- Needed: 3,000 a year, for a classroom pan-tilt head whose mechanism should stay visible.
- Job: stop a nylon servo horn from turning on the bracket it is screwed to, if the small screw in its arm lets go.
- Datum: the pan axis, at the bracket's face. The horn's arm lies along +x.
- Horn: 7 mm hub; arm 1.5 mm thick against the bracket, tapering from 5.4 mm wide at the axis to a round 3.8 mm tip that ends at x = 10 mm. Nylon swells slightly with moisture.
- Bracket: flat face 24 mm wide, from x = −4 to 12 mm, where a 2 mm corner radius begins, with 4.1 mm holes at x = 0, 8 mm either side of the axis.
- Room: part of the servo passes 4.2 mm from the bracket's face, and sweeps across the two holes.
- Load: 0.15 N m at stall.

A flat plate with a horn-shaped opening does this job, and laser cutting makes the opening in one pass. Clear acrylic keeps the horn in view.

The plate is 2.3 mm thick, more than the arm's 1.5 mm, so it bears on the arm's full depth. That leaves 1.9 mm below the 4.2 mm limit for low bolt heads.

The opening is 0.1 mm larger than the horn all round. A tight one would be wedged open by swelling nylon, and acrylic splits. The play lets the horn turn only about 0.1 / 8 rad, or 0.7°, before the plate stops it.

The outline is 17 × 24 mm with 4 mm corners. It leaves 1.7 mm beyond the arm's tip and 1.6 mm behind the hub. Two 4.5 mm holes let the plate settle round the horn before the M4 bolts clamp it.

The part in CadQuery (millimetres):

```python
"""Hub plate. Plate E, which keys the pan horn to the rear bracket: the pan axis is z and the horn's arm lies along +x."""

import cadquery as cq

GRID = 8
MARGIN = 4  # corner radius, and from each side edge to the middle of its hole
WIDTH = 24  # as wide as the bracket
THIN = 2.3
PLATE_M4_HOLE = 4.5  # its play lets the plate settle round the horn
HUB_PLATE_H = 17
HUB_PLATE_TOP = 5.2  # from the pan axis to the edge behind the hub, toward -x
HORN_PLAY = 0.1  # all round the pan horn in the hub plate, with room for the nylon to swell
HUB_D = 7
ARM_ROOT_W = 5.4
ARM_TIP_W = 3.8
HORN_REACH = 10


def horn(play=0):
    """Hub and tapered arm of a horn, the arm along +x; with play all round, the opening that takes it."""
    tip = HORN_REACH - ARM_TIP_W / 2
    root_half, tip_half = ARM_ROOT_W / 2 + play, ARM_TIP_W / 2 + play
    arm = (
        cq.Workplane("XY")
        .moveTo(0, -root_half)
        .lineTo(tip, -tip_half)
        .threePointArc((tip + tip_half, 0), (tip, tip_half))
        .lineTo(0, root_half)
        .close()
        .extrude(THIN)
    )
    return cq.Workplane("XY").circle(HUB_D / 2 + play).extrude(THIN).union(arm)


plate = (
    cq.Workplane("XY")
    .center(HUB_PLATE_H / 2 - HUB_PLATE_TOP, 0)
    .rect(HUB_PLATE_H, WIDTH)
    .extrude(THIN)
    .edges("|Z")
    .fillet(MARGIN)
    .faces(">Z")
    .workplane(origin=(0, 0, THIN))
    .pushPoints([(0, -GRID), (0, GRID)])
    .hole(PLATE_M4_HOLE)
    .cut(horn(HORN_PLAY))  # the arm screw takes up the play
)

result = plate
```
